- Job: keep coolant off a motor's encoder and carry its cable receptacle. Datum: rear bracket's face z = 0, shaft axis, +z away from the motor, y up.
- Bracket: pilot 71.97 diameter, 4.5 high, with a 1.5 mm O-ring; M3 threads at (±37.6, ±23.6).
- Tie bolts at (±29, ±43.5) with 8 mm washers stand 4.5 mm high and must stay free.
- Inside: a 61 mm board, and harness loops reaching z = 41.
- Receptacle, facing up: flange 38.1 square, four M3 screws on a 29.4 square, body 28.5 diameter, solder cups 11 deep. It stands 22.5 mm above its seat and may reach 115 above the axis.
- Nothing may pass z = 70.
- Sealing to IP65; surroundings up to 90 °C.
- 20,000 a year.

A round cup with a square neck on its side comes from one die in A380, with a slide forming the neck's hollow.

The cup is 77 outside and 45 deep with a 2.5 mm end wall, which leaves 42.5 for the harness. Its mouth is bored to 72 over the pilot and O-ring.

The neck is 40.6 wide, just over the receptacle's flange. Its seat lies 61.5 above the axis, so the solder cups end clear above the cup. The hollow is 33 square with a boss in each corner for an M3 thread, and opens into the cup for the harness. The neck's centre at z = 25.5 leaves a 3 mm rear wall.

The 5 mm foot has notched corners: it reaches the four screws and stays clear of the tie bolts' washers.

CAD program (FreeCAD, mm):

```python
"""Encoder cover."""

import math
import FreeCAD as App
import Part
from FreeCAD import Vector

LENGTH = 205
STOCK = 0.5  # left on the die castings for machining
DRAFT_OUT, DRAFT_IN = 1, 2
M3 = 3
PITCH = {M3: 0.5}
CLEAR = {M3: 3.4}
FLANGE_T = 10
FRAME_L = 145
FRAME_REAR = -FLANGE_T - FRAME_L
REAR_T = 5
REAR_FACE = FRAME_REAR - REAR_T
COVER_PILOT_D = 72
COVER_PILOT_H = 4.5
COVER_L = LENGTH + REAR_FACE
CUP_D, CUP_EDGE_R, NECK_EDGE_R, NECK_BLEND_R, COVER_WALL = 77, 2.5, 1.2, 1, 2.5
FOOT_T, FOOT_LONG, FOOT_SHORT, FOOT_TALL, FOOT_NARROW = 5, 81, 53, 79.4, 56.6
COVER_HOLES = [(i * 37.6, j * 23.6) for i, j in ((1, 1), (-1, 1), (-1, -1), (1, -1))]
NECK_W, NECK_FRONT, NECK_TOP, NECK_CENTRE = 40.6, 1.5, 61.5, 25.5
PLATE_HOLES_APART = 29.4
PLATE_HOLES = [(i * PLATE_HOLES_APART / 2, j * PLATE_HOLES_APART / 2) for i, j in ((1, 1), (-1, 1), (-1, -1), (1, -1))]
ROOM_W, ROOM_BOSS_R, ROOM_DRAFT = 33, 3, 1.5  # the hollow under each receptacle
M3_THREAD = 6
M3_DRILLED = 7.5


def lean(depth, draft=DRAFT_IN):
    return abs(depth) * math.tan(math.radians(draft))


def joined(corners):
    """A closed wire through corners, each a single point or the three points of an arc."""
    edges = []
    for last, corner in zip(corners[-1:] + corners[:-1], corners):
        if last[-1].distanceToPoint(corner[0]) > 1e-6:
            edges.append(Part.LineSegment(last[-1], corner[0]).toShape())
        if len(corner) == 3:
            edges.append(Part.Arc(*corner).toShape())
    return Part.Wire(edges)


def outline(arcs, inset=0, z=0):
    """A wire along arcs (u, v, radius, start, end), clockwise where they are hollow."""
    corners = []
    for u, v, radius, start, end in arcs:
        r = radius - inset if end > start else radius + inset
        angles = [math.radians(a) for a in (start, (start + end) / 2, end)]
        corners.append([Vector(u + r * math.cos(a), v + r * math.sin(a), z) for a in angles])
    return joined(corners)


def turned(arcs, angle):
    """The arcs turned about the origin."""
    c, s = math.cos(math.radians(angle)), math.sin(math.radians(angle))
    return [(u * c - v * s, u * s + v * c, r, start + angle, end + angle) for u, v, r, start, end in arcs]


def tapered(arcs, height, draft=DRAFT_IN):
    """A solid from z = 0 to height that narrows by the draft."""
    return Part.makeLoft([outline(arcs), outline(arcs, lean(height, draft), height)], True, True)


def revolved(points):
    """A round piece from half of its section, as (radius, z), or (radius, z, rounding)."""
    places = [Vector(p[0], 0, p[1]) for p in points]
    corners = []
    for i, point in enumerate(points):
        corner = places[i]
        if len(point) == 2:
            corners.append([corner])
            continue
        radius = point[2]
        back = (places[i - 1] - corner).normalize()
        ahead = (places[(i + 1) % len(places)] - corner).normalize()
        half = back.getAngle(ahead) / 2
        reach = radius / math.tan(half)
        middle = corner + (back + ahead).normalize() * (radius / math.sin(half) - radius)
        corners.append([corner + back * reach, middle, corner + ahead * reach])
    return Part.Face(joined(corners)).revolve(Vector(0, 0, 0), Vector(0, 0, 1), 360)


def drill_point(d):
    return d / 2 / math.tan(math.radians(70))


def tapped_hole(size, thread, drilled):
    """A blind tapped hole from z = 0 down: the thread at its major diameter, the tap drill and its point."""
    core = size - PITCH[size]
    return revolved([(0, 0), (size / 2, 0), (size / 2, -thread), (core / 2, -thread), (core / 2, -drilled), (0, -drilled - drill_point(core))])


def cross(long, short, tall, narrow, notch_r, corner_r, top_r):
    """A square with its corners notched: long x short across, narrow x tall upright."""
    corner_u, corner_v = long / 2 - corner_r, short / 2 - corner_r
    notch_u, notch_v = narrow / 2 + notch_r, short / 2 + notch_r
    top_u, top_v = narrow / 2 - top_r, tall / 2 - top_r
    half = [
        (corner_u, corner_v, corner_r, 0, 90),
        (notch_u, notch_v, notch_r, 270, 180),
        (top_u, top_v, top_r, 0, 90),
        (-top_u, top_v, top_r, 90, 180),
        (-notch_u, notch_v, notch_r, 0, -90),
        (-corner_u, corner_v, corner_r, 90, 180),
    ]
    return half + turned(half, 180)


def room(seat, depth, above):
    """The hollow under a receptacle, with a boss in each corner"""
    corner_r = 2
    boss = PLATE_HOLES_APART / 2
    near = ROOM_W / 2 - corner_r
    angle = math.asin((boss - near) / (ROOM_BOSS_R + corner_r))
    far = boss - (ROOM_BOSS_R + corner_r) * math.cos(angle)
    angle = math.degrees(angle)
    corner = [
        (near, far, corner_r, 0, 90 - angle),
        (boss, boss, ROOM_BOSS_R, 270 - angle, 180 + angle),
        (far, near, corner_r, angle, 90),
    ]
    mouth = corner + turned(corner, 90) + turned(corner, 180) + turned(corner, 270)
    core = tapered(mouth, -depth, ROOM_DRAFT)
    core = core.makeFillet(0.8, [e for e in core.Edges if e.CenterOfMass.z < -depth + 0.01])
    core = core.fuse(Part.Face(outline(mouth)).extrude(Vector(0, 0, above)))
    return core.transformed(seat.toMatrix())


NECK_SEAT = App.Placement(Vector(0, NECK_TOP, NECK_CENTRE), App.Rotation(Vector(-1, 0, 0), Vector(0, 0, 1), Vector(0, 1, 0)))
NECK_ROOM_DEEP = 34
COVER_BORE = [(COVER_PILOT_D / 2 + 0.4, 0), (COVER_PILOT_D / 2, 0.8), (COVER_PILOT_D / 2, COVER_PILOT_H + 0.5)]


def cover_inside():
    """The cup's hollow and the pocket that thins the neck's front wall"""
    mouth, end = COVER_PILOT_D / 2 - STOCK, COVER_L - COVER_WALL
    hollow = revolved([(0, -STOCK), (mouth, -STOCK), (mouth - lean(end, 1.5), end, 1.5), (0, end)])

    corner_r = 1.5
    round_r = mouth + COVER_WALL + STOCK
    u = NECK_W / 2 - COVER_WALL - corner_r
    low = math.sqrt((round_r + corner_r) ** 2 - u ** 2)
    high = NECK_TOP - COVER_WALL - corner_r
    angle = math.degrees(math.atan2(low, u))
    depth = NECK_CENTRE - ROOM_W / 2 - COVER_WALL + STOCK
    pocket = tapered([
        (u, low, corner_r, angle - 180, 0),
        (u, high, corner_r, 0, 90),
        (-u, high, corner_r, 90, 180),
        (-u, low, corner_r, 180, 360 - angle),
        (0, 0, round_r, 180 - angle, angle),
    ], depth)
    pocket = pocket.makeFillet(0.8, [e for e in pocket.Edges if e.CenterOfMass.z > depth - 0.01])
    return hollow.fuse(pocket.translated(Vector(0, 0, -STOCK)))


def cover_casting():
    """The encoder cover as it leaves the die."""
    foot = cross(FOOT_LONG, FOOT_SHORT, FOOT_TALL, FOOT_NARROW, 3, 2, 1.5)
    top = NECK_TOP + STOCK + lean(COVER_L, DRAFT_OUT)

    # the wedge narrows along y, then is stood upright
    side = NECK_W / 2
    inset = lean(COVER_L - NECK_FRONT, DRAFT_OUT)
    neck = Part.makeWedge(-side, NECK_FRONT, -top, -top + inset, -side + inset, side, COVER_L, 0, -inset, side - inset)
    neck.rotate(Vector(0, 0, 0), Vector(1, 0, 0), 90)
    neck = neck.makeFillet(NECK_EDGE_R, [e for e in neck.Edges if e.CenterOfMass.z > COVER_L - 0.01 and abs(e.CenterOfMass.x) > 1])

    cup = revolved([
        (0, NECK_FRONT), (CUP_D / 2 + 0.9, NECK_FRONT), (CUP_D / 2 + 0.9, FOOT_T), (CUP_D / 2, FOOT_T, 0.8),
        (CUP_D / 2 - lean(COVER_L - FOOT_T, DRAFT_OUT), COVER_L, CUP_EDGE_R), (0, COVER_L)])
    casting = neck.fuse(cup).removeSplitter()
    for height in (FOOT_T - NECK_FRONT, -NECK_FRONT - STOCK):
        casting = casting.fuse(tapered(foot, height).translated(Vector(0, 0, NECK_FRONT))).removeSplitter()

    blend = [e for e in casting.Edges if e.BoundBox.ZLength > COVER_L / 2 and not isinstance(e.Curve, Part.Line)]
    casting = casting.makeFillet(NECK_BLEND_R, blend)
    return casting.cut(cover_inside()).cut(room(NECK_SEAT, NECK_ROOM_DEEP, 5))


# machined off at the mouth and at the neck's seat
cover = cover_casting().common(Part.makeBox(100, 50 + NECK_TOP, COVER_L + 5, Vector(-50, -50, 0)))
cover = cover.cut(revolved([(0, 0), *COVER_BORE, (0, COVER_BORE[-1][1])]))
for x, y in COVER_HOLES:
    cover = cover.cut(Part.makeCylinder(CLEAR[M3] / 2, COVER_L, Vector(x, y, 0)))
hole = tapped_hole(M3, M3_THREAD, M3_DRILLED)
for x, y in PLATE_HOLES:
    cover = cover.cut(hole.translated(Vector(x, y, 0)).transformed(NECK_SEAT.toMatrix()))

result = cover
Part.show(result)
```
